This plate carries the front and rear legs on the left of a 55 g running robot, and holds up its back cover. Measure from the outer face of the frame's upright side wall, at mid length and deck height: y to the tail, z up.

- Frame wall: 0.7 mm thick, with 3.1 mm holes at y ±34.2, z −5.
- Two leg plates, 0.7 mm thick and in your plane, rock by 2° about lines from (y −40.3, z −12) to (−31, −16.7) and from (27.3, −12.8) to (37, −11.5).
- Cover and strap, together 0.7 mm, are fixed 2 mm inboard of the wall face, at y −29.8, z 6.3. Their surface faces outward, 36° upward and 6° forward.

Each foot pushes its hinge up with 0.9 N, and harder on landing. Indoor use; 50,000 a year.

The leg hinges lie in one upright plane and only the cover's fixing leans, so one flat sheet with a single folded ear does the job. It is die-cut PET, 0.7 mm thick. That makes the stack 1.4 mm both at the frame and at the cover, so one length of snap rivet serves both.

The holes are 3.1 mm. The ear folds in above the deck with an inside radius of 0.7 mm and lies flat under the strap.

At both leg hinges the lower edge stands 0.05 mm off the hinge line. The foot's push then goes from edge to edge instead of through the hinge, and the plates still clear for 2° of rocking. At the front hinge this takes a corner at each end of the line: an edge that runs straight from the front end to the band's lowest corner leaves a gap that grows from 0.05 mm to 0.3 mm at the hinge's rear end, so the push bears on one end and strains the hinge. Between the two hinges the sheet is cut away to a sloping band 4 to 5 mm deep, which ties the front and rear ends into one piece.

The model, in CadQuery:

```python
"""Left rail.

Its numbers count from the robot's middle and the floor. The finished solid's origin is at mid length and deck height,
in the sheet's middle plane: 0.35 mm outside the frame wall's outer face. X points outward, Y to the tail, Z up.
"""

from math import acos, atan2, cos, degrees, hypot, radians, sin, tan
import cadquery as cq

SHEET = 0.7
FILM = 0.35
RAIL_GAP = 0.05
HOLE = 3.1
DECK = 39  # top of the frame
FRAME_X = 24.5
RAIL_X = FRAME_X + SHEET
SIDE_RIVET = (34.2, 34)
FRONT_HINGE, REAR_HINGE = ((-40.3, 27), (-31, 22.3)), ((27.3, 26.2), (37, 27.5))  # hip plates on the rail: y, z
RAIL_KEEL, RAIL_WINDOW = (-24, 19.3), ((27.4, 30.5), (-22.3, 24.7), (-27.2, 35))
APEX, RIDGE_SLOPE, CONE, FAN = (0, -125, 63.9), -3, 15.4, 15
SHELL_RIVET = (28, 95.6)
BEND = 1.5 * SHEET  # middle radius of the fold

# the shell's flat side, in the flat's own coordinates
SHELL_SIDE = (
    cq.Location(APEX, (1, 0, 0), RIDGE_SLOPE - CONE)
    * cq.Location((0, 0, 0), (0, 1, 0), FAN / sin(radians(CONE)))
    * cq.Location((0, 0, 0), (1, 0, 0), CONE)
    * cq.Location((0, 0, 0), (0, 0, 1), FAN)
)
EAR_PLANE = cq.Plane(SHELL_SIDE * cq.Location((0, 0, -1.5 * FILM - SHEET / 2)))


def on_ear(y, z):
    """The point of the ear's plane that is seen at y, z from the side."""
    o, n = EAR_PLANE.origin, EAR_PLANE.zDir
    return cq.Vector(o.x - (n.y * (y - o.y) + n.z * (z - o.z)) / n.x, y, z)


def crease(z):
    """The point at height z of the crease between the rail and its ear."""
    o, n = EAR_PLANE.origin, EAR_PLANE.zDir
    return cq.Vector(RAIL_X, o.y - (n.x * (RAIL_X - o.x) + n.z * (z - o.z)) / n.y, z)


def beside(hinge, distance):
    """The two ends of a hinge line (y, z), moved up square to it."""
    (y0, z0), (y1, z1) = hinge
    slope = atan2(z1 - z0, y1 - y0)
    return [(y - distance * sin(slope), z + distance * cos(slope)) for y, z in hinge]


def slid(start, end, across, distance):
    """The start of an edge, moved along it until it is this far from the crease."""
    step = end - start
    return start + step * (distance / abs(step.dot(across)))


def at(*corners):
    """Picks the edges through the sheet at these corners (y, z)."""
    return lambda edge: any(hypot(edge.Center().y - y, edge.Center().z - z) < 0.01 for y, z in corners)


# The fold between rail and ear, and where it begins on each
root = [crease(z) for z in (40.45, 41.9)]
ear_tips = [(-25.5, 47.8), (-33.3, 48.3)]
along = (root[1] - root[0]).normalized()
rail_up = cq.Vector(1, 0, 0).cross(along)
ear_up = EAR_PLANE.zDir.cross(along)
angle = acos(EAR_PLANE.zDir.x)
setback = BEND * tan(angle / 2)

rail_root = [
    root[0] - rail_up * setback,
    slid(root[1], cq.Vector(RAIL_X, *RAIL_WINDOW[-1]), rail_up, setback),
]
ear_root = [
    slid(root[0], on_ear(*ear_tips[1]), ear_up, setback),
    slid(root[1], on_ear(*ear_tips[0]), ear_up, setback),
]

# Rail
front, rear = beside(FRONT_HINGE, RAIL_GAP), beside(REAR_HINGE, RAIL_GAP)
heel, nose = (41.3, 28.8), (-41.6, 37.5)
tail_top = [(41.5, 38.2), (28.2, 38.2)]
corners = [
    *front, RAIL_KEEL, *rear, heel, *tail_top, *RAIL_WINDOW,
    (rail_root[1].y, rail_root[1].z), (rail_root[0].y, rail_root[0].z), nose,
]
rail = (
    cq.Workplane("YZ", origin=(RAIL_X, 0, 0))
    .polyline(corners).close()
    .pushPoints([SIDE_RIVET, (-SIDE_RIVET[0], SIDE_RIVET[1])]).circle(HOLE / 2)
    .extrude(SHEET / 2, both=True)
)
rail = rail.edges("|X").filter(at(RAIL_KEEL, heel, *RAIL_WINDOW, nose)).fillet(0.5)
rail = rail.edges("|X").filter(at(*tail_top)).fillet(1)

# Ear, riveted to the shell
ear_corners = [*ear_root, *(on_ear(*tip) for tip in ear_tips)]
ear = (
    cq.Workplane(EAR_PLANE)
    .polyline([EAR_PLANE.toLocalCoords(p) for p in ear_corners]).close()
    .moveTo(*SHELL_RIVET).circle(HOLE / 2)
    .extrude(SHEET / 2, both=True)
)
ear = ear.edges().filter(at(*ear_tips)).fillet(3)

# Fold, as long as the edges of rail and ear lie side by side
fold_start = rail_root[0] + along * (ear_root[0] - rail_root[0]).dot(along)
fold_length = (rail_root[1] - fold_start).dot(along)
fold = (
    cq.Workplane(cq.Plane(fold_start, (1, 0, 0), rail_up))
    .rect(SHEET, fold_length, centered=(True, False))
    .revolve(degrees(angle), (-BEND, 0, 0), (-BEND, -1, 0))
)

result = rail.union(fold).union(ear).translate((-RAIL_X, 0, -DECK))
```
